The laundry chute's door is a bucket: an upright front, and a tray that slopes down to the rear. Design its side wall, one shape for both sides. It closes the side, carries the pivot and takes a damper.

Datum: front face of the shut door y = 0 (rear negative), floor z = 0.
- The front's outer face runs from z = 716 to 1,016. The tray's underside falls from y = 0, z = 716 at 40° for 330 mm.
- Pivot: a 9.95 mm pin at y = -18, z = 730, with 0.5 mm of end play between bush and clip.
- A hood surrounds the swing at 290 mm from the pivot. Fixed plates beside you reach inward to 230 mm.
- The damper's M6 screw sits at y = -135.8, z = 675.1. It pushes with up to 400 N, along a line 8 mm outside the cheek's outer face.

A person leaning on the open door puts about 230 N on each pivot. Two per kiosk make 40 a year.

The plate follows the front and the tray on two edges, where it is welded, and an arc about the pivot on the rest. The arc has a radius of 280 mm. That clears the hood by 10 mm and overlaps the fixed side plates by 50 mm, so no gap opens for fingers as the door swings.

Two-millimetre DC01 is enough for the bearing pressure at the holes. The pivot takes 230 / (2 x 10) = 12 MPa, and a pressed-in nut for the damper would take 400 / (2 x 8.7) = 23 MPa.

It is too weak for the bending round such a nut. The push lies 9 mm from the middle of the sheet, which makes 400 x 9 = 3,600 N mm. Round a nut 11 mm across, that is 6 x 3,600 / (3.14 x 11 x 2²) = 156 MPa, while DC01 may yield at 140 MPa. So the damper's thread sits in a steel disc 24 mm across and 4 mm thick, welded all round to the outer face. That brings the stress down to 6 x 3,600 / (3.14 x 24 x 2²) = 72 MPa.

The pivot hole is 10.2 mm, 0.25 mm over the pin. The disc is tapped M6, as 2 mm of sheet holds too little thread. Under it the sheet has an 8.7 mm hole, which clears the end of the screw. Both cheeks get disc and hole, though only one carries a damper, so that one shape serves either side. On the other cheek the disc faces into the bucket, so its rim is filed round to let the laundry slide past. The cheeks are coated together with the door, with the threads plugged.

CAD program (CadQuery, mm):

```python
"""Chute cheek."""

import math

import cadquery as cq

SHEET = 2
CHUTE_PIVOT = (-18, 730)
BUCKET_Z, TRAY_L, TRAY_FALL, CHEEK_R = (716, 1016), 330, 40, 280
DAMPER_R, DAMPER_ANGLE = 130, 205  # the damper's eye on the cheek, about the pivot
BUSH_D = 10
PIN_D = BUSH_D - 0.05
DISC_D, DISC_T, DISC_TAP, DISC_HOLE = 24, 4, 6, 8.7  # welded on for the damper's screw, whose end the hole in the sheet clears


def swung(point, centre, degrees):
    """A point of a plane turned about a centre."""
    u, v = point[0] - centre[0], point[1] - centre[1]
    c, s = math.cos(math.radians(degrees)), math.sin(math.radians(degrees))
    return (centre[0] + u * c - v * s, centre[1] + u * s + v * c)


DAMPER_EYE = swung((CHUTE_PIVOT[0] + DAMPER_R, CHUTE_PIVOT[1]), CHUTE_PIVOT, DAMPER_ANGLE)
TRAY_TIP = swung((-TRAY_L, BUCKET_Z[0]), (0, BUCKET_Z[0]), TRAY_FALL)

corner = (0, BUCKET_Z[0])
cheek = (
    cq.Workplane("YZ")
    .polyline([corner, (0, BUCKET_Z[1]), (-TRAY_L, BUCKET_Z[1]), (-TRAY_L, TRAY_TIP[1]), TRAY_TIP])
    .close()
    .extrude(SHEET)
    .intersect(cq.Workplane("YZ").pushPoints([CHUTE_PIVOT]).circle(CHEEK_R).extrude(SHEET))
    .cut(cq.Workplane("YZ").pushPoints([CHUTE_PIVOT]).circle(PIN_D / 2 + 0.125).extrude(SHEET))
    .cut(cq.Workplane("YZ").pushPoints([DAMPER_EYE]).circle(DISC_HOLE / 2).extrude(SHEET))
)

# on the face that is the outer one on the damper's side
disc = (
    cq.Workplane("YZ")
    .workplane(offset=-DISC_T)
    .center(*DAMPER_EYE)
    .circle(DISC_D / 2)
    .circle(DISC_TAP / 2)
    .extrude(DISC_T)
)

result = cheek.union(disc)
```
